- Covers the underside of a floor-scrubbing robot behind its squeegee, and carries two sensors that look for stairs.
- Datum: the floor under the robot's centre; x left, y rear, z up, mm.
- Fixing, M4 from below: battery shelf, underside z 24, at (±134,70); rear bracket, underside z 66, at (±22,207).
- Drive wheels: Ø165, 46 wide, at (±190,52). Casters: Ø50, 18 wide, turning about (±90,186) with 18 of trail.
- Squeegee: keep clear ahead of y -5 between the wheels.
- Sensors: 20 x 12 bodies at (±142,206), each with an ear and a small tapping screw 17 ahead.
- On the right, close the gap under a removable side cover, from y -150 back. The cover's underside is at z 34; to scrub, it goes down by up to 30 with the brush, whose end plate has its outer face at x -226. With the cover off, the brush roller comes out sideways, its underside at z 24.
- Room: inside a body rim of 472 x 488 at z 32. At least 8 above the floor.
- Puddles, detergent, knocks from sills. 2,000 a year.

A low cover gets knocked and stays wet. Polypropylene gives instead of cracking, and detergent doesn't harm it. Curved rim, screw wells and sensor seats come out of one injection tool.

It is a shallow pan with a 2.5 mm wall, its floor 10 mm above the ground and its rim at 36 mm, so the rim overlaps the body's edge by 4 mm from inside. The lower edge is rounded, to ride over what it meets.

The floor starts at y -3, behind the squeegee. The wheel openings leave 5 mm inside the tyres and 4 mm outside. Round the casters, 84 mm holes clear the wheels' swing at that height by about 1 mm.

The fixing points lie well above the floor, so the screws sit in wells 13 mm wide at the mouth, the deep pair narrowing to 9.3 mm at the head, with a 3.5 mm bottom, and no head hangs down. The sensors look through 14 x 6 mm windows. On the right the skirt ends at y -31, just behind the side cover, and can't itself close the gap under it. A rail run forward from the skirt would have to stop at z 23 to let the roller out, which leaves 11 mm open under the raised cover; and 2 mm thick, 11 mm high and free for 122 mm, it would bend 3 mm under 0.05 N at its tip (at 1300 MPa), into the way of the brush's end plate.

So the cover's designer is asked for a rubber flap, 1.5 mm thick, fixed inside the cover's wall from y -150 back and hanging 22 mm below its edge: it reaches down to z 12, folds when the brush goes down, and comes off with the cover. Its foot is set 5 mm outward, so that it folds away from the brush; folded inward from the wall at x -243, it would reach x -221, under the end plate and into the bristles. Folded outward it lies up to 19 mm beyond the cover, and gives way against a wall. Until the cover has this flap, the gap under it stays open.

The part in CadQuery (millimetres):

```python
"""Rear skirt."""

from math import radians, tan
import cadquery as cq

WALL = 3
LIGHT_WALL = 2.5
DRAFT = 1
CLEAR = {3: 3.4, 4: 4.5, 5: 5.5, 6: 6.6, 8: 8.4, 10: 10.5}  # ISO 273 clearance holes
SIDES = (-1, 1)  # right, left


def both(*points):
    """The points of the left side and their twins on the right."""
    return [(s * p[0], *p[1:]) for p in points for s in SIDES]


BASE_CORE = (80, 88)
SKIRT_Z, SKIRT_TOP, SKIRT_R = 10, 36, 152
CUP_FLOOR = 3.5  # under the skirts' screws
CAP_REAR = -35  # the side cover's rear edge
WHEEL_W = 46
TRACK = 380
AXLE_Y = 52
SHELF_Z = 24
REAR_CASTERS, REAR_CASTER = both((90, 186)), (50, 18, 66)  # wheel, trail, height
SIDE_SKIRT_SCREWS = both((134, 70))
REAR_SKIRT_SCREWS = both((22, 207))
DROP_SENSORS, SENSOR_EAR, SENSOR_SEAT = both((142, 206)), 17, 25
SENSOR_SCREWS = [(x, y - SENSOR_EAR) for x, y in DROP_SENSORS]
FAR = 700


def at_z(z):
    return cq.Workplane("XY", origin=(0, 0, z))


def taper(depth, angle=DRAFT):
    return depth * tan(radians(angle))


def centred(size, r, grow=0):
    """A rounded rectangle about the origin."""
    return cq.Sketch().rect(size[0] + 2 * grow, size[1] + 2 * grow).vertices().fillet(r + grow)


def tapering(origin, size, r, depth, grow):
    """A rounded block that grows by the given amount on each side over its depth."""
    end = centred(size, r, grow).moved(cq.Location(cq.Vector(0, 0, depth)))
    return cq.Workplane("XY", origin=origin).placeSketch(centred(size, r), end).loft()


def skirt_form(inset=0):
    r = SKIRT_R - 1 - inset
    size = (2 * (BASE_CORE[0] + r), 2 * (BASE_CORE[1] + r))
    form = tapering((0, 0, SKIRT_Z + inset), size, r, SKIRT_TOP - SKIRT_Z, 1)
    return form.faces("<Z").edges().fillet(5 - inset)


def skirt_cups(part, points, top):
    boss = at_z(SKIRT_Z + 1).pushPoints(points).circle(18 / 2).extrude(top - SKIRT_Z - 1, taper=2)
    cup = at_z(SKIRT_Z).pushPoints(points).circle(13 / 2).extrude(top - SKIRT_Z - CUP_FLOOR, taper=2)
    hole = at_z(top).pushPoints(points).circle(CLEAR[4] / 2).extrude(-CUP_FLOOR)
    return part.union(boss).cut(cup).cut(hole)


def sensor_seats(part):
    boss = at_z(SKIRT_Z + 1).pushPoints(SENSOR_SCREWS).circle(6.6 / 2).extrude(SENSOR_SEAT - SKIRT_Z - 1, taper=1)
    hole = at_z(SENSOR_SEAT).pushPoints(SENSOR_SCREWS).circle(2.25 / 2).extrude(SKIRT_Z + WALL - SENSOR_SEAT, taper=0.5)
    part = part.union(boss).cut(hole)
    for x, y in DROP_SENSORS:
        part = part.union(tapering((x, y, SKIRT_Z + 1), (16.6, 24.6), 3, 7, -taper(7)))
        part = part.cut(tapering((x, y, SKIRT_Z + 8), (12.6, 20.6), 1, LIGHT_WALL - 8, -taper(8 - LIGHT_WALL)))
    return part.cut(at_z(SKIRT_Z).pushPoints(DROP_SENSORS).slot2D(14, 6, 90).extrude(LIGHT_WALL))


skirt = skirt_form().cut(skirt_form(LIGHT_WALL))
front, inner, outer = CAP_REAR + 4, TRACK / 2 - WHEEL_W / 2 - 5, TRACK / 2 + WHEEL_W / 2 + 4

# Ends behind the side cover; the gap under that is left to a flap asked for on the cover
skirt = skirt.cut(
    cq.Workplane("YZ")
    .polyline([(front, 0), (-FAR, 0), (-FAR, 100), (front + taper(100), 100)])
    .close()
    .extrude(FAR / 2, both=True)
)

well = [(outer, -50), (outer, AXLE_Y + 68), (inner, AXLE_Y + 68), (inner, -3)]
skirt = skirt.cut(
    at_z(0)
    .polyline(well + [(-x, y) for x, y in well[::-1]])
    .close()
    .extrude(15)
    .edges("|Z and (not <Y)")
    .fillet(8)
)
skirt = skirt.cut(at_z(0).pushPoints(REAR_CASTERS).circle(84 / 2).extrude(15))
skirt = skirt_cups(skirt, SIDE_SKIRT_SCREWS, SHELF_Z)
skirt = skirt_cups(skirt, REAR_SKIRT_SCREWS, REAR_CASTER[2])
skirt = sensor_seats(skirt)

result = skirt
```
